Users of a pump must be able to read its oil level from the front, through a hole on the crankshaft's axis; the right level is at the middle of that hole. From the face of the 41 mm boss round it, the hole has an M27 x 1.5 thread, and the turning crankshaft ends 9 mm inside. A flat rubber ring, 27.2 mm inside, 35 mm outside and 2 mm thick, seals on the face and should be pressed to 1.7 mm; the oil is warm and splashes but has no pressure, and 3,000 gauges are needed each year.

Window, thread and flange can be one clear moulding, which leaves only the flat ring to seal. Polycarbonate is clear and tough enough to be screwed in. The oil chosen must be checked against it for stress cracking.

The flange is 35 mm across, like the ring it presses. The shank is 9 mm long; with 1.7 mm of rubber under the flange it enters 7.3 mm and stays 1.7 mm clear of the crankshaft.

The shank is hollow, and the window is raised in front of the flange, with a 16 mm chamber behind it. Oil stands in that chamber, so the level shows up to 8 mm above and below the middle. The window is a little over 2 mm thick. A groove under the flange keeps the thick corner there from sinking.

The groove keeps mould slides from opening sideways, so a threaded ring in the mould forms the thread and is unscrewed. A 25 mm relief between thread and flange would lock that ring, 1 mm deep all round, behind the 27 mm thread, so the neck there is 27 mm too. It is 1.5 mm long, which lies within the rubber ring's thickness, and it passes that ring's 27.2 mm hole.

Four notches in the flange take a pin spanner, so no hexagon hides the view.

The part in CadQuery (millimetres):

```python
"""Sight gauge. Z points out of the pump; z = 0 is the flange's underside, 1.7 mm in front of the boss's face."""

import math

import cadquery as cq

GAUGE_THREAD = 27
FINE = 1.5
GAUGE_L = 9


def turned(section):
    """Revolves (diameter, z) points about Z; a third number rounds that corner."""
    points = [(p[0] / 2, p[1]) for p in section]
    profile = cq.Sketch().polygon([*points, points[0]])
    for d, z, radius in (p for p in section if len(p) == 3):
        corner = cq.selectors.NearestToPointSelector((d / 2, z, 0))
        profile = profile.reset().vertices(corner).fillet(radius)
    return cq.Workplane("XZ").placeSketch(profile.reset()).revolve(360, (0, 0, 0), (0, 1, 0))


TIP_CHAMFER = 2


def threaded_shank(d, length):
    """Section from the chamfered tip to the thread's end, a pitch short of the flange."""
    return [(d - TIP_CHAMFER, -length), (d, TIP_CHAMFER / 2 - length), (d, -FINE)]


# the neck under the flange is as wide as the thread, so that the mould's threaded ring unscrews
gauge = turned([(20.6, -GAUGE_L), *threaded_shank(GAUGE_THREAD, GAUGE_L), (GAUGE_THREAD, 0), (GAUGE_THREAD + 0.3, 0), (GAUGE_THREAD + 0.5, 2),
                (29.4, 2), (29.6, 0), (35, 0), (34.9, 2), (33, 6, 1.5), (21, 6), (20.4, 10.5, 2), (5, 10.5), (4.6, 10.2), (0, 10.2), (0, 8),
                (15.9, 8, 1), (16.2, 3.3, 0.8), (20.1, 3.3, 0.8)])

# spanner notches
flare = 2 * 3 * math.tan(math.radians(3))
notch = (
    cq.Workplane("XY", origin=(0, 0, 3.5))
    .rect(5, 3.6)
    .workplane(offset=3)
    .rect(5 + flare, 3.6 + flare)
    .loft(ruled=True)
)
notches = (
    cq.Workplane("XY")
    .polarArray(16.6, 0, 360, 4)
    .eachpoint(lambda loc: notch.val().moved(loc), True)
)

result = gauge.cut(notches)
```
